This spring clasps the tops of two compass legs, holds them on their pivot and swings their feet apart. Datum is the pivot axis, z up, x to either side.

With each leg at 5.4° from the middle, the pocket for the spring's end has the upper edge of its floor at x = ±3.29, z = 2.01. Pockets are 3.6 mm wide, 0.81 mm high at the floor and 1.2 mm deep, with a roof rising outward at 23° from square to the leg. The legs swing from 0 to 18.1°, which brings the pocket floors from 6.9 to 5.5 mm apart. The squeeze must be at least 20 N at 5.5 mm and no more than 60 N at 6.9 mm.

The legs are 6 mm thick and reach z = 6.7 when shut and 7.8 when wide open. A handle stem, 2.4 mm along the spring by 2 mm across, is riveted through the crown. Stay below z = 25 and within 15 mm front to back. Quantity: 50,000 a year.

A ring of strip gives this force in little room. I use spring steel 0.76 mm thick and 8 mm wide, curled to 16.4 mm outside over 240°. Each end turns in by a further 40° so that it meets its pocket nearly square.

The ends taper to 5 mm and finish in tongues 3.5 mm wide and 1.5 mm long, which leave 0.1 mm of side play in the pockets. The strip is curled tighter than it sits. At about 17 N/mm, spreads of 1.4 and 2.8 mm give 24 N open and 49 N shut.

The crown's hole leaves 6 mm of width, the weakest section: 49 x 14 / 0.58 = 1190 MPa. The spring is therefore pierced and curled soft, then hardened and tempered to about 49 HRC, which also removes the forming stress. Nickel plating follows, and within 4 hours of it a bake at 200 °C for 24 hours. Plating leaves hydrogen in the steel, which can crack a spring this hard while it stands under load; the bake drives it out and is too cool to soften the spring.

The part in CadQuery (millimetres):

```python
"""Bow spring as it sits with each leg at 5.4°; free, its ends are 4.1 mm apart.

The origin is the middle of the ring, 8.2 mm above the pivot axis; z is up.
"""

import cadquery as cq

BOW_D = 16.4
BOW_T = 0.76
BOW_W = 8
BOW_R = BOW_D / 2 - BOW_T
CURL, END_W, END_TAPER = 240, 5, 5.5  # degrees of ring, and its tapered ends
HOOK, HOOK_R = 40, 3.1  # each end turns in by so many degrees more, to meet its pocket nearly square
FLAT, TAIL = 0.8, 1.2  # straight before and after that bend
TONGUE_W, TONGUE_L = 3.5, 1.5  # a tongue on each end rocks in a pocket of the leg
RIVET_W, RIVET_L = 2, 2.4  # oblong hole that keys the riveted stem


def turn(angle):
    return cq.Location((0, 0, 0), (0, 1, 0), angle)


def at(loc, x, z, side=1):
    """XZ coordinates of a point given in the frame loc; side=-1 for the other end."""
    p = (loc * cq.Location((x, 0, z))).toTuple()[0]
    return side * p[0], p[2]


RING_END = turn(CURL / 2) * cq.Location((0, 0, BOW_R))
BOW_END = RING_END * cq.Location((FLAT, 0, -HOOK_R)) * turn(HOOK) * cq.Location((TAIL, 0, HOOK_R))

bow = (
    cq.Workplane("XZ")
    .moveTo(*at(RING_END, 0, BOW_T, -1))
    .threePointArc((0, BOW_D / 2), at(RING_END, 0, BOW_T))
    .lineTo(*at(RING_END, FLAT, BOW_T))
    .tangentArcPoint(at(BOW_END, -TAIL, BOW_T), relative=False)
    .lineTo(*at(BOW_END, 0, BOW_T))
    .lineTo(*at(BOW_END, 0, 0))
    .lineTo(*at(BOW_END, -TAIL, 0))
    .tangentArcPoint(at(RING_END, FLAT, 0), relative=False)
    .lineTo(*at(RING_END, 0, 0))
    .threePointArc((0, BOW_R), at(RING_END, 0, 0, -1))
    .lineTo(*at(RING_END, FLAT, 0, -1))
    .tangentArcPoint(at(BOW_END, -TAIL, 0, -1), relative=False)
    .lineTo(*at(BOW_END, 0, 0, -1))
    .lineTo(*at(BOW_END, 0, BOW_T, -1))
    .lineTo(*at(BOW_END, -TAIL, BOW_T, -1))
    .tangentArcPoint(at(RING_END, FLAT, BOW_T, -1), relative=False)
    .close()
    .extrude(BOW_W / 2, both=True)
)

# tapered end
taper = (
    cq.Workplane(cq.Plane(RING_END))
    .polyline([
        (-END_TAPER / 2, BOW_W / 2),
        (END_TAPER / 2, END_W / 2),
        (END_TAPER, END_W / 2),
        (END_TAPER, BOW_W / 2),
    ])
    .close()
    .extrude(END_TAPER / 2, both=True)
)
taper = taper.mirror("XZ", union=True)
bow = bow.cut(taper).cut(taper.mirror("YZ"))

# tongue
tongue_sides = (
    cq.Workplane(cq.Plane(BOW_END))
    .pushPoints([(0, (BOW_W + TONGUE_W) / 4), (0, -(BOW_W + TONGUE_W) / 4)])
    .rect(2 * TONGUE_L, (BOW_W - TONGUE_W) / 2)
    .extrude(2 * BOW_T, both=True)
)
bow = bow.cut(tongue_sides).cut(tongue_sides.mirror("YZ"))

bow = bow.cut(cq.Workplane("XY").slot2D(RIVET_L, RIVET_W).extrude(BOW_D))

result = bow
```
